A micro servo's horn is driven by this piece, with 0.363 N m at stall and a 29 N sideways pull at its outer end. Heights are from its lower face.

A 9-tooth pinion of module 0.3, 25° pressure angle and +0.2 shift, 5.7 mm away, drives it at 29 : 9, with teeth up to 2.25 mm. The inner ring of a 5 × 8 × 2 bearing spans 3.1 to 5.1 mm and goes on from the horn's end. The case ends at 5.7 mm, with a 5.2 mm hole. Beyond it a standard horn fits: 25-tooth spline, 4.9 mm across, M2.5 screw.

From below comes a 1.492 mm shaft that reaches 3.0 mm in, with a 0.3 mm deep flat on its last 1.5 mm. A 0.61 mm stop plate with a 5.65 mm hole and a 1.55 mm keyway sits on the gear and must turn with it. The keyway reaches 3.9 mm from the axis and lies opposite the shaft's flat, since the shaft turns the potentiometer and the plate must stop it within its track. The yearly number is 10,000.

Spline, key and D-shaped socket are slow to cut this small, so the blank is metal injection moulded in 16MnCr5 with all three. The 29 teeth need better accuracy and are hobbed. The piece is then case-hardened, and shoulder and journal are ground.

The wheel is 2.3 mm thick for a tooth force of 0.363 N m / 4.35 mm = 83 N. Above it a 5.6 mm shoulder centres the stop plate, and a 1.5 mm wide key turns it. The shoulder ends 0.05 mm below the bearing as end float.

The journal is 4.995 mm and slides into the bearing. The spline is smaller, 4.9 mm, so the ring passes over it.

The screw's thread is 4 mm deep. The socket is round for 1.5 mm, then has the flat, whose step stops the shaft, and runs on in that form into the screw's hole. Its bonding gap lets the shaft line up.

The part in CadQuery (millimetres):

```python
"""Output gear."""

import math
import cadquery as cq

CUP_H, MIDDLE_H, COVER_H = 8.1, 11.3, 7.9
SPIGOT_H = 0.5
FINE_LEAD_IN = 0.15
MESH_1 = (0.2, 10, 40, 0.5, 0.05)
MESH_2 = (0.2, 10, 47, 0.6, 0.05)
MESH_3 = (0.3, 10, 28, 1.1, 0.02)
MESH_4 = (0.3, 9, 29, 2.3, 0.01)
SHIFT, PRESSURE_ANGLE = 0.2, 25  # pinions are shifted out and wheels in
PINION_THINNING = 0.005  # the pinion's share of the backlash
WHEEL_GAP = 0.2
BORE_PLAY = 0.008
BOND_PLAY = 0.02
TOOTH_CHAMFER = 0.1
PAD_H = 0.2
SPLINE_D, SPLINE_L, SPLINE_CHAMFER = 4.9, 3.2, 0.3  # 25T 5 mm servo horn spline
SPLINE_TEETH, SPLINE_MODULE, SPLINE_SHIFT, SPLINE_THINNING, SPLINE_ANGLE = 25, 0.2, -0.6, 0.01, 30
HORN_SCREW_D, HORN_SCREW_PITCH, HORN_THREAD_DEPTH, HORN_DRILL_DEPTH = 2.5, 0.45, 4, 4.8  # M2.5 horn screw, its thread
NECK_D, SHOULDER_D, OUTPUT_FLOAT = 4.2, 5.6, 0.05
SHAFT_D = 1.5
SHAFT_FLAT = 0.3
SOCKET_L = 1.5
UPPER_BEARING = (5, 8, 2)  # MR85: bore, outside, width
JOURNAL_PLAY = 0.005  # g5 journals slide into the bearings
STOP_T = 0.61
KEY_W = 1.5
KEY_R = 3.7
BOSS_H = 1.3
GEAR_ROOM_H, STOP_POCKET_H = 5.95, 0.65
LOW_SEAM = CUP_H
HIGH_SEAM = LOW_SEAM + MIDDLE_H
DECK_Z = HIGH_SEAM + SPIGOT_H
CEILING_Z = HIGH_SEAM + GEAR_ROOM_H
UPPER_BEARING_Z = CEILING_Z + STOP_POCKET_H
WHEEL_1_Z = DECK_Z + PAD_H
WHEEL_2_Z = WHEEL_1_Z + MESH_1[3] + WHEEL_GAP
WHEEL_3_Z = WHEEL_2_Z + MESH_2[3] + WHEEL_GAP
OUTPUT_Z = WHEEL_3_Z + MESH_3[3] + WHEEL_GAP
JOURNAL_FROM = UPPER_BEARING_Z - OUTPUT_FLOAT - OUTPUT_Z
JOURNAL_TO = UPPER_BEARING_Z + UPPER_BEARING[2] - OUTPUT_Z
SPLINE_FROM = HIGH_SEAM + COVER_H + BOSS_H - OUTPUT_Z
OUTPUT_L = SPLINE_FROM + SPLINE_L
JOURNAL_D = UPPER_BEARING[0] - JOURNAL_PLAY
AXLE_D = SHAFT_D - BORE_PLAY


def tip_diameter(module, teeth, shift):
    return module * (teeth + 2 + 2 * shift)


def tooth_gaps(module, teeth, shift, thinning, z, height, angle=PRESSURE_ANGLE):
    """The gaps of an involute gear, with a tooth on +X. Each root is one round, tangent to both flanks."""
    alpha, pitch_r = math.radians(angle), module * teeth / 2
    base_r, root_r = pitch_r * math.cos(alpha), pitch_r - module * (1.25 - shift)
    end_r = tip_diameter(module, teeth, shift) / 2 + 0.02
    half_tooth = (module * (math.pi / 2 + 2 * shift * math.tan(alpha)) - thinning) / (2 * pitch_r) + math.tan(alpha) - alpha

    def flank_point(r):
        """x, y and the flank's slope at this radius."""
        roll = math.acos(min(base_r / r, 1))
        half_gap = math.pi / teeth - half_tooth + math.tan(roll) - roll
        return r * math.cos(half_gap), r * math.sin(half_gap), half_gap + roll

    low, foot_r = root_r, end_r
    while foot_r - low > 1e-6:
        r = (low + foot_r) / 2
        x, y, slope = flank_point(r)
        low, foot_r = (r, foot_r) if x - y * (1 - math.sin(slope)) / math.cos(slope) < root_r else (low, r)
    flank = [flank_point(foot_r + (end_r - foot_r) * (k / 6) ** 1.5)[:2] for k in range(7)]
    other_flank = [(x, -y) for x, y in reversed(flank)]
    gap = (
        cq.Workplane("XY")
        .moveTo(*flank[0])
        .spline(flank[1:], includeCurrent=True)
        .threePointArc((end_r, 0), other_flank[0])
        .spline(other_flank[1:], includeCurrent=True)
        .threePointArc((root_r, 0), flank[0])
        .close()
        .extrude(height)
        .val()
    )
    return (
        cq.Workplane("XY", origin=(0, 0, z))
        .polarArray(0, 180 / teeth, 360, teeth)
        .eachpoint(lambda loc: gap.moved(loc), True)
    )


def wheel_d(mesh):
    return tip_diameter(mesh[0], mesh[2], -SHIFT)


def wheel_gaps(mesh):
    module, _, teeth, height, backlash = mesh
    return tooth_gaps(module, teeth, -SHIFT, backlash - PINION_THINNING, 0, height)


def d_hole(d, flat, depth):
    """A round with a flat at this distance along +X."""
    half_flat = math.sqrt((d / 2) ** 2 - flat**2)
    return (
        cq.Workplane("XY")
        .moveTo(flat, -half_flat)
        .threePointArc((-d / 2, 0), (flat, half_flat))
        .close()
        .extrude(depth)
    )


def round_piece(*points):
    """A round piece from its half section, as (radius, height) corners."""
    return cq.Workplane("XZ").polyline(points).close().revolve(360, (0, 0), (0, 1))


face, r, journal, spline, c = MESH_4[3], wheel_d(MESH_4) / 2, JOURNAL_D / 2, SPLINE_D / 2, SPLINE_CHAMFER
gear = round_piece(
    (0, 0), (r, 0), (r, face), (SHOULDER_D / 2, face), (SHOULDER_D / 2, JOURNAL_FROM),
    (journal, JOURNAL_FROM), (journal, JOURNAL_TO), (NECK_D / 2, JOURNAL_TO), (NECK_D / 2, SPLINE_FROM),
    (spline, SPLINE_FROM), (spline, OUTPUT_L - c), (spline - c, OUTPUT_L), (0, OUTPUT_L))
gear = gear.cut(wheel_gaps(MESH_4))
spline_gaps = tooth_gaps(
    SPLINE_MODULE, SPLINE_TEETH, SPLINE_SHIFT, SPLINE_THINNING, SPLINE_FROM, SPLINE_L, SPLINE_ANGLE)
gear = gear.cut(spline_gaps)
gear = (
    gear.faces(">Z")
    .workplane(origin=(0, 0, OUTPUT_L))
    .pushPoints([(0, 0)])
    .cskHole(HORN_SCREW_D, HORN_SCREW_D + 2 * TOOTH_CHAMFER, 90, depth=HORN_THREAD_DEPTH)
)
# the tap's drilled hole
core = (HORN_SCREW_D - HORN_SCREW_PITCH) / 2
drill_z = OUTPUT_L - HORN_DRILL_DEPTH
gear = gear.cut(round_piece(
    (0, drill_z - core / math.tan(math.radians(59))), (core, drill_z), (core, OUTPUT_L), (0, OUTPUT_L)))
# key for the stop plate
key = cq.Workplane("XY", origin=(-KEY_R, 0, face)).box(
    KEY_R - SHOULDER_D / 3, KEY_W, STOP_T, centered=(False, True, False))
gear = gear.union(key)
# socket for the sensor shaft
socket = AXLE_D + BOND_PLAY
gear = gear.cut(d_hole(socket, (SHAFT_D + BOND_PLAY) / 2 - SHAFT_FLAT, OUTPUT_L))
gear = gear.cut(round_piece(
    (0, 0), (socket / 2 + FINE_LEAD_IN, 0), (socket / 2, FINE_LEAD_IN), (socket / 2, SOCKET_L), (0, SOCKET_L)))

result = gear
```
